Hold a bullet camera, 19 mm in diameter, 50 mm long and 30 g, so that it can be slid and turned to its setting and then locked with one hand tool. With the camera's axis as datum, the tilting arm that carries it stands alongside, its face 12 mm from the axis. The arm has two M3 threads, 13 mm below the axis and 7 mm apart along it. The camera is indoors and sees only its own weight and a tug on its lead. We build 100 kiosks a year with one camera each.

A smooth barrel that must slide, turn and lock suits a split ring closed by one screw. The ring is milled from 6061-T6, 14 mm long, and bored 19.05 mm, so the camera enters with 0.05 mm of play.

Its sides are 12 mm from the axis, which puts one flat against the arm and leaves about 2.5 mm of wall beside the barrel, thin enough to flex. Two ears stand on top with a 4 mm slit between them. An M3 screw crosses them 15.5 mm above the axis, through a clearance hole in one ear into a thread in the other.

The foot reaches 17 mm below the axis. Two 3.4 mm holes run across it at the arm's threads, with 1.8 mm of metal left under the bore. The fixing screws therefore pass clear of the barrel, and the hoop can stay on the arm while the camera is changed.

The part in build123d (millimetres):

```python
"""Camera hoop."""

from build123d import *

SIDES = (-1, 1)
X, Y, Z = Vector(1, 0, 0), Vector(0, 1, 0), Vector(0, 0, 1)


def frame(origin, z_dir, x_dir=X):
    return Plane(origin, x_dir, z_dir)


CLEAR = {3: 3.4, 4: 4.5, 5: 5.5, 8: 9}
LEAD_IN = 0.5
MILL_R = 4.2
CLAMP_HALF = 8
CLAMP_SLIT = 4
CLAMP_FOOT = 17
HOOP_T, HOOP_R, HOOP_BORE, HOOP_EAR, HOOP_SCREW_V, HOOP_FIX_PITCH, HOOP_FIX_DROP = 14, 12, 19.05, 20, 15.5, 7, 13


def camera_hoop_outline():
    with BuildSketch(mode=Mode.PRIVATE) as outline:
        Circle(HOOP_R)
        Rectangle(2 * HOOP_R, CLAMP_FOOT, align=(Align.CENTER, Align.MAX))
        Rectangle(2 * CLAMP_HALF, HOOP_EAR, align=(Align.CENTER, Align.MIN))
        fillet(outline.vertices().filter_by_position(Axis.Y, 1, HOOP_R), MILL_R)
    return outline.sketch


with BuildPart() as part:
    extrude(camera_hoop_outline(), amount=HOOP_T / 2, both=True)
    with Locations(Z * (HOOP_T / 2)):
        CounterSinkHole(HOOP_BORE / 2, HOOP_BORE / 2 + LEAD_IN, counter_sink_angle=90)
    Box(CLAMP_SLIT, HOOP_EAR, HOOP_T, align=(Align.CENTER, Align.MIN, Align.CENTER), mode=Mode.SUBTRACT)
    for side, d in ((-1, CLEAR[3]), (1, 3)):
        with Locations(frame((side * CLAMP_HALF, HOOP_SCREW_V), X * side, Y)):
            Hole(d / 2, CLAMP_HALF)
    with Locations(*[frame((0, -HOOP_FIX_DROP, s * HOOP_FIX_PITCH / 2), X, Y) for s in SIDES]):
        Hole(CLEAR[3] / 2)

result = part.part
```
